Floor of a lifting therapy head, which carries drive, electronics and cover. Positions x/y in mm, x forward from the column. 60 a year.

- Below: six M6 studs at 222/±70, 258/±52, 362/±70.
- Gear housing: M8 at 462/±28, 549/±28; 6 mm dowels at 470/0, 540/0.
- Motor bracket: M6 at 298/±30; dowel at 298/0. Both units arrive joined, in line.
- Cover: outline x 96–577, y ±100, corner radii 35 rear, 40 front; M4 at 112.5/±50, 270/±83.5, 460/±88.7, 525/±88.5, 565.5/±53.
- M3 patterns: supply 100×50 about 188/35; drive 88×40 about 364/40; board 120×64 about 380/−42, plus mid-length pair; resistor 150/−64, 210/−64; cord clip 150/86.
- Inlet: opening 28×48 at 432/44; M3 at 432/13, 432/75.
- Earth M4: 470/62, 500/62.
- Load: 150 N down at x 740, the middle of a limb on the drive's level front output.
- Cooling air enters from below.
- Each kilogram needs a counterweight.

The plate is a drilled tray, so it is cut from flat sheet. Aluminium 6061 keeps it near 2 kg; steel of the same thickness would weigh about three times as much, and the counterweight would double the difference.

The last studs are at x 362, so the front overhangs. 150 N × 378 mm = 57 N m over 200 × 8 mm, less the stud holes, is about 28 MPa from the limb alone; beside the inlet opening it is about 30 MPa. Both are low for 6061-T6. The 8 mm also holds the M6 studs directly.

The drive arrives in line already, so its dowels must locate it without straining it. Only the one at x 540 has a round hole. The one at x 298 stands in a slot, 9 × 6.05 mm, that runs along x and fixes direction only. One such slot is enough: a second, at x 470, would strain the drive if the motor bracket's dowel stood more than about 0.1 mm out of line with the housing's two. The slot at x 470 is therefore 7 mm wide, which leaves its dowel 0.5 mm on each side, and the dowels at x 540 and 298 alone locate the drive.

The outline follows the cover but starts at x 100. Five slots of 8 × 32 mm beside the supply let air in. The outline is laser-cut. Dowel slots are milled and the holes finished in one jig.

The part in CadQuery (millimetres):

```python
"""Floor plate."""

from math import radians, tan
import cadquery as cq

CLEAR = {3: 3.4, 4: 4.5, 5: 5.5, 6: 6.6, 8: 9, 12: 13}  # ISO 273
BOTH = (-1, 1)
FLOOR_T = 8
FLOOR_REAR = 100
FLOOR_SPACERS = [(x, s * y) for x, y in ((222, 70), (258, 52), (362, 70)) for s in BOTH]
FLOOR_VENTS, VENT_W, VENT_L = [(x, -34) for x in range(130, 230, 20)], 8, 32
COVER_REAR, COVER_NOSE, COVER_W, COVER_REAR_R, COVER_NOSE_R, COVER_T = 96, 577, 200, 35, 40, 3
COVER_DRAFT = 2
FLANK_DRAFT = 1
PANEL_T = 3
PANEL_INSET = 5.5
SIDE_BLOCK_X, NOSE_BLOCK_Y = (460, 525), 53
BLOCK_W = 16
BLOCK_H = 14
PANEL_BLOCK_X = 270
REAR_BLOCK_Y = 50
OUTPUT_X = 510
CASE_FEET, CASE_DOWELS = [(x, s * 28) for x in (-48, 39) for s in BOTH], [(-40, 0), (30, 0)]
B_THREAD_END = -70
TAIL_IN = 22
ENCODER_W = 8
END_STOP_T = 12
DOG_COLLAR_T = 5
DOG_GAP = 18
FELT_ROOM = 2.5
DOG_L = DOG_GAP + 2 * (END_STOP_T + FELT_ROOM)
DOG_COLLAR_AT = B_THREAD_END - ENCODER_W - DOG_COLLAR_T
TAIL_END = DOG_COLLAR_AT - DOG_L - TAIL_IN
COUPLING_L = 62
COUPLING_AT = TAIL_END + TAIL_IN - COUPLING_L
SENSOR_T = 12
SENSOR_GAP = 2
GEARBOX_AT = COUPLING_AT - SENSOR_GAP - SENSOR_T
MOTOR_BRACKET_T = 12
MOTOR_FOOT_Y = 30
MOTOR_BRACKET_X = OUTPUT_X + GEARBOX_AT - MOTOR_BRACKET_T / 2
DOWEL_D = 6
DOWEL_SLOT = (9, 6.05)  # fixes the drive's direction
DOWEL_ROOM = (9, 7)  # clears the housing's rear dowel, which would fix it once too often
SUPPLY_AT = (188, 35)
SUPPLY_SCREWS = (100, 50)
DRIVE_AT = (364, 40)
DRIVE_SCREWS = (88, 40)
RESISTOR_AT = (180, -64)
RESISTOR_SCREW_X = 30
BOARD_AT = (380, -42)
BOARD_SCREWS = (120, 64)
INLET_AT, INLET_CUTOUT, INLET_SCREW_Y = (432, 44), (28, 48), 31  # IEC 60320 C14
EARTH_AT = (470, 62)
BOND_AT = (500, 62)
CORD_CLIP_AT = (150, 86)


def corners(size, at=(0, 0)):
    return [(at[0] + i * size[0] / 2, at[1] + j * size[1] / 2) for i in BOTH for j in BOTH]


REAR_BLOCKS = [(COVER_REAR + PANEL_INSET + PANEL_T + BLOCK_W / 2, s * REAR_BLOCK_Y) for s in BOTH]
SUPPLY_SCREW_PLACES = corners(SUPPLY_SCREWS, SUPPLY_AT) + corners(DRIVE_SCREWS, DRIVE_AT)
FLANK_BLOCK_IN, BLOCK_IN = (COVER_T + BLOCK_H * tan(radians(draft)) + BLOCK_W / 2 + 0.02 for draft in (FLANK_DRAFT, COVER_DRAFT))
COVER_BLOCKS = [(x, s * (COVER_W / 2 - inset)) for x, inset in zip(SIDE_BLOCK_X, (FLANK_BLOCK_IN, BLOCK_IN)) for s in BOTH] + [(COVER_NOSE - BLOCK_IN, s * NOSE_BLOCK_Y) for s in BOTH]
COVER_BLOCKS += [(PANEL_BLOCK_X, s * (COVER_W / 2 - PANEL_INSET - PANEL_T - BLOCK_W / 2)) for s in BOTH] + REAR_BLOCKS
BOARD_POSTS = [(i * BOARD_SCREWS[0] / 2, j * BOARD_SCREWS[1] / 2) for i in (-1, 0, 1) for j in BOTH]
FLOOR_CASE_HOLES = [(OUTPUT_X + x, y) for x, y in CASE_FEET]
FLOOR_MOTOR_HOLES = [(MOTOR_BRACKET_X, s * MOTOR_FOOT_Y) for s in BOTH]
DOWELS = [(OUTPUT_X + x, y) for x, y in CASE_DOWELS[::-1]] + [(MOTOR_BRACKET_X, 0)]
FLOOR_SMALL_HOLES = (
    [(BOARD_AT[0] + x, BOARD_AT[1] + y) for x, y in BOARD_POSTS]
    + [(RESISTOR_AT[0] + s * RESISTOR_SCREW_X, RESISTOR_AT[1]) for s in BOTH]
    + [(INLET_AT[0], INLET_AT[1] + s * INLET_SCREW_Y) for s in BOTH]
    + [CORD_CLIP_AT]
)

inlet = (
    cq.Workplane("XY")
    .box(*INLET_CUTOUT, 2 * FLOOR_T)
    .edges("|Z")
    .fillet(2)
    .translate((*INLET_AT, 0))
)

result = (
    cq.Workplane("XY")
    .moveTo((FLOOR_REAR + COVER_NOSE) / 2, 0)
    .rect(COVER_NOSE - FLOOR_REAR, COVER_W)
    .extrude(-FLOOR_T)
    .edges("|Z and <X")
    .fillet(COVER_REAR_R)
    .edges("|Z and >X")
    .fillet(COVER_NOSE_R)
    .cut(inlet)
    .pushPoints(FLOOR_VENTS)
    .slot2D(VENT_L, VENT_W, 90)
    .cutBlind(-FLOOR_T)
    .pushPoints([DOWELS[1]])
    .slot2D(*DOWEL_ROOM)
    .cutBlind(-FLOOR_T)
    .pushPoints([DOWELS[2]])
    .slot2D(*DOWEL_SLOT)
    .cutBlind(-FLOOR_T)
)

# Tapped holes are drawn at the thread's nominal diameter
for points, diameter in (
    ([DOWELS[0]], DOWEL_D),
    (FLOOR_SPACERS, 6),
    (FLOOR_CASE_HOLES, CLEAR[8]),
    (FLOOR_MOTOR_HOLES, CLEAR[6]),
    (COVER_BLOCKS, CLEAR[4]),
    (SUPPLY_SCREW_PLACES, CLEAR[3]),
    (FLOOR_SMALL_HOLES, 3),
    ([EARTH_AT, BOND_AT], 4),
):
    result = result.pushPoints(points).hole(diameter)
```
